Power leads leave the flat top of a motor housing and must turn rearward into a round receptacle, sealed against splash. From the middle of the elbow's footprint, four M4 threads sit 41 mm apart in a square, the lead opening (24 x 14 mm) is centred 8 mm rearward, and an earth lug 11 mm high stands 10 mm forward; the receptacle has a 41 mm square flange, M3 screws 31.8 mm apart and a 23 mm tail 12 long, and its centre is 33 mm up, facing rearward at 35.5. A lid with two M3 screws 35 mm apart covers a 20 x 34 mm window on a 45 degree plane facing forward and up, centred 1 mm forward and 37 up; nothing may stand above 67 mm, and 5,000 are needed a year.

A hollow, bent shape at this volume is a die casting, in A380. The die parts along the middle plane. One slide forms the room over the foot, 30 x 31 mm, and another the 27 mm neck, so no loose core is needed.

Three faces are milled flat: foot, mouth and lid seat. The first two get face grooves for 1.5 mm O-rings, the third a shallow recess for a gasket. The window is milled through a 3 mm roof into the room below.

The foot is 50 mm square and 5 thick, with spot faces under the screw heads. The rear two screws lie beside the neck, so the body draws in there to about 33 mm, which leaves 4 mm from each screw's axis to the body for a driver. It then widens again into a 39 mm mouth flange.

The M3 threads at the mouth are blind, in cored holes. The body tops out at about 54 mm.

CAD program (build123d, mm):

```python
"""Connector elbow."""

from math import cos, radians, sin, sqrt, tan
from build123d import *

STOCK = 0.5  # on cast faces that are machined
DRAFT = 1.5
BREAK = 0.3
PITCH = {3: 0.5, 4: 0.7, 5: 0.8, 6: 1.0}
CLEARANCE = {3: 3.4, 4: 4.5, 5: 5.5}
CORD = 1.5
GROOVE_DEPTH = 1.15
FOOT = 50
FOOT_THICK = 5
FOOT_CORNER = 4.5
FOOT_PITCH = 41
SPOT_FACE, SPOT_LEVEL = 7.5, 4.4
ELBOW_FRONT, ELBOW_BACK, ELBOW_TOP = -19, 18.5, 55
ELBOW_FLAT, ELBOW_CHAMFER, CHEEK_TUCK = 28, 13, 1.7  # the chamfer is measured at the foot's edge; the cheeks tuck in toward the foot
ELBOW_ROWS = ((-20, 22.5, 16.5, 13, 17.3), (-2, 22.5, 34.5, 13, 35.3), (3, 22.5, 39.4, 13, 40.3), (6.5, 22.5, 42.4, 13, 43.8), (10, 22.5, 44, 13, 47.3), (14.5, 22.3, 44.5, 13, 51.8),
              (16.5, 19.8, 44.5, 12.5, 53.3), (18.3, 17, 45, 11, 53.5), (20.5, 16.3, 45, 9, 52.7), (24.5, 17.2, 46, 10, 52.2), (29, 19.2, 49, 15.5, 52.1), (33, 19.2, 49, 15.5, 52))
THROAT, THROAT_RADIUS = (17.5, 14.2), 3  # heights of the underside at the column and at the flange
SEAT_PAD = 4  # how deep the lid's raised seat is rooted in the body
ELBOW_DRAFT, LEDGE = 1, (1.3, 8.5)
ELBOW_ROOM, ELBOW_ROOM_CORNER, ELBOW_ROOF = (30, 31), 7.5, 3
FOOT_RING = 39
NECK_HEIGHT, NECK_BORE = 33, 27
MOUTH_FLANGE, MOUTH_CORNER, MOUTH_THICK, MOUTH_FACE, MOUTH_PITCH = 39, 2.5, 5, 35.5, 31.8
MOUTH_RING, MOUTH_THREAD, MOUTH_DRILL = 30, 5.8, 6.6
MOUTH_PIN = (2.5, 2)  # the screws' holes are cored, and then drilled out
LID_LENGTH = 51
LID_LAND = 1.2
EAR_PITCH = 35
EAR_D = 7
WINDOW, WINDOW_CORNER = (20, 34), 5
GASKET_WEB = 3
GASKET_RECESS = 1.55
LID_PLANE = Plane(origin=(0, ELBOW_FRONT + LID_LENGTH / sqrt(8), ELBOW_TOP - LID_LENGTH / sqrt(8)), x_dir=(1, 0, 0), z_dir=(0, -1, 1))
MOUTH_PLANE = Plane(origin=(0, MOUTH_FACE, NECK_HEIGHT), x_dir=(-1, 0, 0), z_dir=(0, 1, 0))


def polar(radius, angle):
    return radius * cos(radians(angle)), radius * sin(radians(angle))


def circle_of(diameter, count, first):
    return [polar(diameter / 2, first + k * 360 / count) for k in range(count)]


def corners(x, y):
    return [(x, y), (-x, y), (-x, -y), (x, -y)]


FOOT_SCREWS = corners(FOOT_PITCH / 2, FOOT_PITCH / 2)
MOUTH_SCREWS = corners(MOUTH_PITCH / 2, MOUTH_PITCH / 2)
EAR_SCREWS = circle_of(EAR_PITCH, 2, 0)


def lean(depth, angle=DRAFT):
    return depth * tan(radians(angle))


def outline(points, plane=Plane.XZ):
    """A closed outline on a plane; a third number rounds that corner."""
    with BuildSketch(plane) as sketch:
        Polygon(*[p[:2] for p in points], align=None)
        for x, y, *radius in points:
            if any(radius):
                fillet(sketch.vertices().sort_by_distance((x, y, 0))[0], radius[0])
    return sketch.sketch


def mirrored(points):
    """The right half of an outline, completed by its left half."""
    return points + [(-p[0], *p[1:]) for p in reversed(points) if p[0]]


def rounded(width, height, radius, plane):
    with BuildSketch(plane) as sketch:
        RectangleRounded(width, height, radius)
    return sketch.sketch


def level(z):
    return Plane.XY.offset(z)


def turned(points):
    """A solid of revolution about z, from (radius, z) corners."""
    with BuildPart() as solid:
        revolve(outline(points), Axis.Z)
    return solid.part


def cone(d0, z0, d1, z1):
    return turned([(0, z0), (d0 / 2, z0), (d1 / 2, z1), (0, z1)])


def tapped(d, thread, depth):
    """A blind tapped hole, sunk toward -z."""
    core = (d - PITCH[d]) / 2
    return turned([(0, 1), (d / 2, 1), (d / 2, -thread), (core, -thread), (core, -depth), (0, -depth - core / tan(radians(70)))])


def facing_front(z):
    """A face at z that looks down, toward the motor housing; y is turned over on it."""
    return Plane(origin=(0, 0, z), x_dir=(1, 0, 0), z_dir=(0, 0, -1))


def eased(rows, count):
    """Rows at even steps of their first number, on curves that pass through the given ones and never overshoot them."""
    rates = [[(v - u) / (b[0] - a[0]) for u, v in zip(a, b)] for a, b in zip(rows, rows[1:])]
    slopes = [rates[0], *([2 * p * q / (p + q) if p * q > 0 else 0 for p, q in zip(a, b)] for a, b in zip(rates, rates[1:])), rates[-1]]
    for i in range(count):
        place = rows[0][0] + (rows[-1][0] - rows[0][0]) * i / (count - 1)
        k = sum(row[0] < place for row in rows[1:-1])
        step = rows[k + 1][0] - rows[k][0]
        t = (place - rows[k][0]) / step
        yield [a + (b - a) * t * t * (3 - 2 * t) + step * t * (1 - t) * (p * (1 - t) - q * t) for a, b, p, q in zip(rows[k], rows[k + 1], slopes[k], slopes[k + 1])]


def elbow_section(y, half, knee, flat, top):
    """The body's outline at y: crowned cheeks, round shoulders, and a top that falls from the parting by its draft."""
    root, cheek, bulge = (half - CHEEK_TUCK, 1), (half, knee), half - (half - flat) / 3
    crest = (flat, top - lean(flat, ELBOW_DRAFT))
    with BuildLine(Plane.XZ.offset(-y)) as section:
        Bezier(root, (half, knee / 6), cheek)
        Bezier(cheek, (bulge, top - lean(bulge, ELBOW_DRAFT)), crest)
        Line(crest, (0, top))
        mirror(about=Plane.YZ)
        Line((-root[0], root[1]), root)
    return section.wire()


def elbow_body():
    """One flowing body from the foot to the mouth flange."""
    flat, wide, (high, low) = ELBOW_FLAT / 2, FOOT / 2, THROAT
    front = [(0, ELBOW_FRONT), (flat, ELBOW_FRONT + lean(flat, ELBOW_DRAFT), 2), (wide, ELBOW_FRONT + ELBOW_CHAMFER), (wide, MOUTH_FACE)]
    throat = [outline([(ELBOW_BACK - run, 0), (MOUTH_FACE, 0), (MOUTH_FACE, low + run), (MOUTH_FACE - MOUTH_DRILL - 1, low + run, THROAT_RADIUS), (ELBOW_BACK - run, high + run, THROAT_RADIUS)], Plane.YZ.offset(x))
              for x, run in ((-wide, lean(wide)), (0, 0), (wide, lean(wide)))]
    with BuildPart() as body:
        add(Solid.make_loft([elbow_section(*row) for row in eased(ELBOW_ROWS, 36)]))
        extrude(outline(mirrored(front), Plane.XY), ELBOW_TOP + 1, dir=(0, 0, 1), mode=Mode.INTERSECT)
        loft(throat, ruled=True, mode=Mode.SUBTRACT)
    return body.part


def lid_seat():
    """A low pad with the outline of the lid and its ears, cast with stock for facing."""
    flat, ear, end = ELBOW_FLAT / 2 + BREAK, (EAR_PITCH + EAR_D) / 2, LID_LENGTH / 2 - LID_LAND
    run = lambda x: lean(x, ELBOW_DRAFT)
    quarter = [(0, end), (flat, end - run(flat), 1.5), (flat, EAR_D / 2 + run(ear - flat)), (ear, EAR_D / 2, EAR_D / 2 - 0.2)]
    with BuildPart() as pad:
        extrude(outline(mirrored([(x, -y, *r) for x, y, *r in quarter] + quarter[::-1]), LID_PLANE.offset(-SEAT_PAD)), 2 * SEAT_PAD, dir=LID_PLANE.z_dir)
        for side in (1, -1):
            split(bisect_by=Plane(LID_PLANE.offset(STOCK + run(flat)).origin, z_dir=LID_PLANE.z_dir + Vector(side * run(1), 0, 0)), keep=Keep.BOTTOM)
    return pad.part


def elbow_casting():
    """Parted at x = 0, with slides for the foot and the neck."""
    flat, foot, mouth = ELBOW_FLAT / 2, FOOT / 2, MOUTH_FLANGE / 2
    run = lambda x: lean(x, ELBOW_DRAFT)
    with BuildPart() as plate:
        extrude(outline(mirrored([(0, -foot), (foot, run(foot) - foot, FOOT_CORNER), (foot, foot - run(foot), FOOT_CORNER), (0, foot)]), level(-STOCK)), FOOT_THICK + 1, dir=(0, 0, 1))
        extrude(outline(mirrored([(foot + 1, -STOCK), (foot + 1, FOOT_THICK - run(foot + 1)), (0, FOOT_THICK)])), foot + 1, both=True, mode=Mode.INTERSECT)
    with BuildPart() as flange:
        front = MOUTH_FACE - MOUTH_THICK
        extrude(outline(mirrored([(0, -mouth), (mouth, run(mouth) - mouth, MOUTH_CORNER), (mouth, mouth - run(mouth), MOUTH_CORNER), (0, mouth)]), MOUTH_PLANE.offset(STOCK)), MOUTH_THICK + 2, dir=(0, -1, 0))
        extrude(outline(mirrored([(0, front - run(mouth)), (mouth + 1, front), (mouth + 1, MOUTH_FACE + 1)]), Plane.XY), ELBOW_TOP, dir=(0, 0, 1), mode=Mode.INTERSECT)
    with BuildPart() as casting:
        add([elbow_body(), lid_seat(), plate.part, flange.part])
        ledge, high = ELBOW_FRONT - LEDGE[0], LEDGE[1]
        for side in (1, -1):  # a ledge along the front of the column
            loft([outline([(ledge + run(x), 1), (ledge + run(x), high - run(x), 0.8), (ELBOW_FRONT + 2, high - run(x)), (ELBOW_FRONT + 2, 1)], Plane.YZ.offset(side * x)) for x in (0, flat - 1)])
        add(elbow_cores(), mode=Mode.SUBTRACT)
    return casting.part


def elbow_cores():
    """The hollows that the two slides leave, over the foot and behind the mouth."""
    (width, length), top = ELBOW_ROOM, ELBOW_TOP - 4
    with BuildPart() as room:
        inset = lean(top)
        loft([rounded(width, length, ELBOW_ROOM_CORNER, level(-STOCK)), rounded(width - 2 * inset, length - 2 * inset, ELBOW_ROOM_CORNER - inset, level(top))])
        split(bisect_by=LID_PLANE.offset(-ELBOW_ROOF), keep=Keep.BOTTOM)
    with BuildPart() as neck:
        with Locations(MOUTH_PLANE):
            add(cone(NECK_BORE - 1.8, length / 2 - MOUTH_FACE - 7, NECK_BORE, STOCK))
            with Locations(*MOUTH_SCREWS):
                add(cone(MOUTH_PIN[1], -MOUTH_DRILL, MOUTH_PIN[0], STOCK))
    return [room.part, neck.part]


GASKET = (WINDOW[0] + 2 * GASKET_WEB, WINDOW[1] + 2 * GASKET_WEB, WINDOW_CORNER + GASKET_WEB)
GASKET_SEAT = (GASKET[0] + 0.6, GASKET[1] + 0.6, GASKET[2] + 0.3)
EAR_THREAD, EAR_DRILL, WINDOW_DEPTH = 7.5, 9.5, ELBOW_ROOF + 1


def ring_groove(bore):
    """A face groove for an O-ring of that bore, sunk toward -z."""
    middle = (bore + CORD) / 2
    return turned([(middle - 1, 1), (middle + 1, 1), (middle + 1, -GROOVE_DEPTH), (middle - 1, -GROOVE_DEPTH)])


with BuildPart() as elbow:
    add(elbow_casting())
    for face in (facing_front(0), MOUTH_PLANE, LID_PLANE):
        split(bisect_by=face, keep=Keep.BOTTOM)
    with Locations(facing_front(0)):
        add(ring_groove(FOOT_RING), mode=Mode.SUBTRACT)
    with Locations(*FOOT_SCREWS):
        add(cone(CLEARANCE[4], -1, CLEARANCE[4], FOOT_THICK), mode=Mode.SUBTRACT)
        add(cone(SPOT_FACE, SPOT_LEVEL, SPOT_FACE, FOOT_THICK + 1), mode=Mode.SUBTRACT)
    with Locations(MOUTH_PLANE):
        add(ring_groove(MOUTH_RING), mode=Mode.SUBTRACT)
        with Locations(*MOUTH_SCREWS):
            add(tapped(3, MOUTH_THREAD, MOUTH_DRILL), mode=Mode.SUBTRACT)
    extrude(rounded(*GASKET_SEAT, LID_PLANE), -GASKET_RECESS, mode=Mode.SUBTRACT)
    extrude(rounded(*WINDOW, WINDOW_CORNER, LID_PLANE), -WINDOW_DEPTH, mode=Mode.SUBTRACT)
    with Locations(LID_PLANE):
        with Locations(*EAR_SCREWS):
            add(tapped(3, EAR_THREAD, EAR_DRILL), mode=Mode.SUBTRACT)

result = elbow.part
```
